The floor closes a bench stainer from below and stands it on three feet. It must come off for access. In mm: x from the body's middle, y from its rear edge, z from the bench.

- It lies under the walls at z 16, in recesses 3 high that reach x ±231.
- Pilots for 3.5 screws: x -150, 0, 150 at y 8, 186.5; -82, 151 at 240, 330; ±223 at 363; -14.1, -4.1 at 43.6.
- Feet (M6), x/y: ±221/338, 0/24. Allow 100 N on the rear foot. The rear wall ends at y 14.
- Tray posts: ±203/31.25, ±203/78.25. Tray stops: ±90/54.75. M3 loom anchors: -190/56, -92/70.
- From x -208.5 to -88.5 a tipping panel dips to z 12.8, back to y 350.
- A blower with a 46 bore draws air in past motors at y 136.
- A tank and a drawer slide on it. Stain may spill. 400 a year.

A flat plate does all of this, so I laser-cut it from 5052 aluminium and anodise it against spilt stain. There are no bends, and the tank and drawer slide on a plain face.

It is 3 mm thick, which fills the recesses. The rear foot is the hardest load: 100 N acts 10 mm from the wall. On a strip 20 mm wide that is 1000 / (20 x 3²/6) = 33 MPa, low for this alloy.

Fourteen holes of 4.5 mm take the 3.5 mm screws. The 1 mm of play lets them all find their pilots in a cemented body. Holes of 8.7 mm take pressed M6 nuts for the feet, and 4.2 mm holes take the tray's posts and stops.

The front is cut back to y = 338 where the panel tips, 12 mm behind its sweep. Tabs remain at both corners for the side screws.

Eight slots of 44 x 6 mm let in air. They open 2050 mm², more than the blower's 1660 mm².

CAD program (build123d, mm):

```python
"""Floor. x and y are the brief's; z = 0 is the underside, 13 above the bench."""

from build123d import *

X, Y, Z = Vector(1, 0, 0), Vector(0, 1, 0), Vector(0, 0, 1)
CUT = Mode.SUBTRACT
INNER = 217
DEPTH = 372
BASE_Z = 13
FLOOR_Z = 16
HOLLOW = 14
REAR_Y = 2
REAR_T = 12
BULK_Y = 182
BULK_LEDGE = 3
BAY_END = BULK_Y - BULK_LEDGE
PARTITION_X, PARTITION_T, PARTITION_Y = (151, -82), 12, (222, 359)
FRONT_Y = PARTITION_Y[1]
FOOT_X = 221
FOOT_Y = 338
REAR_FOOT_Y = 24
FEET = [(-FOOT_X, FOOT_Y), (FOOT_X, FOOT_Y), (0, REAR_FOOT_Y)]
WALL_SCREW_X, PARTITION_SCREW_Y, SIDE_SCREW = (-150, 0, 150), (240, 330), (223, 363)
FLOOR_SCREWS = [*[(x, y) for y in (REAR_Y + REAR_T / 2, BAY_END + 7.5) for x in WALL_SCREW_X],
                *[(x, y) for x in PARTITION_X for y in PARTITION_SCREW_Y], (-SIDE_SCREW[0], SIDE_SCREW[1]), SIDE_SCREW]
CLEAR = {2.9: 3.4, 3: 3.4, 3.5: 4, 4: 4.5, 4.2: 4.8}
WIRE_HOLE = (-190, 28)
PUMP_Y = 136
SWITCH_SIZE = (27.8, 15.9, 10.3)
PLUNGER = (9.1, 2.7)
PLATE_T = 8
PLATE_X = -INNER + PLATE_T
PANEL_X = (PLATE_X + 0.5, PARTITION_X[1] - PARTITION_T / 2 - 0.5)
TRAY_Y = (17.5, 92)
TRAY_MID = sum(TRAY_Y) / 2
PACK_AT = (-PLUNGER[0], 24.5)
SEAT_Y, SEAT_T = TRAY_MID - SWITCH_SIZE[2] / 2, 12
SEAT_SCREWS = [(PACK_AT[0] + u, SEAT_Y - SEAT_T / 2) for u in (-5, 5)]
TRAY_POSTS = [(x, TRAY_MID + y) for x in (-203, 203) for y in (-23.5, 23.5)]
TRAY_STOPS = [(x, TRAY_MID) for x in (-90, 90)]  # they bear the push when the tray is pressed down
TIE_ANCHORS = {"base 3": ("Floor-1", (WIRE_HOLE[0], 48, FLOOR_Z), Z, Y), "base 4": ("Floor-1", (-100, 70, FLOOR_Z), Z, X)}
ANCHOR_REACH = 8
ANCHOR_SCREWS = [Vector(p[:2]) + ANCHOR_REACH * along for _, p, _, along in TIE_ANCHORS.values()]


def span(u0, u1, v0, v1, radius=0, mode=Mode.ADD):
    """A rectangle between bounds, in the open sketch."""
    w, h = u1 - u0, v1 - v0
    with Locations(((u0 + u1) / 2, (v0 + v1) / 2)):
        if not radius:
            Rectangle(w, h, mode=mode)
        elif 2 * radius > min(w, h) - 0.01:
            SlotOverall(max(w, h), min(w, h), rotation=90 * (h > w), mode=mode)
        else:
            RectangleRounded(w, h, radius, mode=mode)


def circles(points, d):
    with Locations(*points):
        Circle(d / 2, mode=CUT)


edge = INNER + HOLLOW - 0.3
with BuildPart() as floor:
    with BuildSketch():
        span(-edge, edge, REAR_Y, DEPTH - 2)
        span(PLATE_X, INNER, FRONT_Y - 1, DEPTH, mode=CUT)
        span(PLATE_X, PANEL_X[1] + 0.5, 338, DEPTH, mode=CUT)
        circles(FLOOR_SCREWS + SEAT_SCREWS, 4.5)
        circles(TRAY_POSTS + TRAY_STOPS, 4.2)
        circles(FEET, 8.7)
        circles(ANCHOR_SCREWS, CLEAR[3])
        with Locations((-60, PUMP_Y)), GridLocations(14, 1, 8, 1):  # the blower draws past the motors
            SlotOverall(44, 6, rotation=90, mode=CUT)
    extrude(amount=FLOOR_Z - BASE_Z)

result = floor.part
```
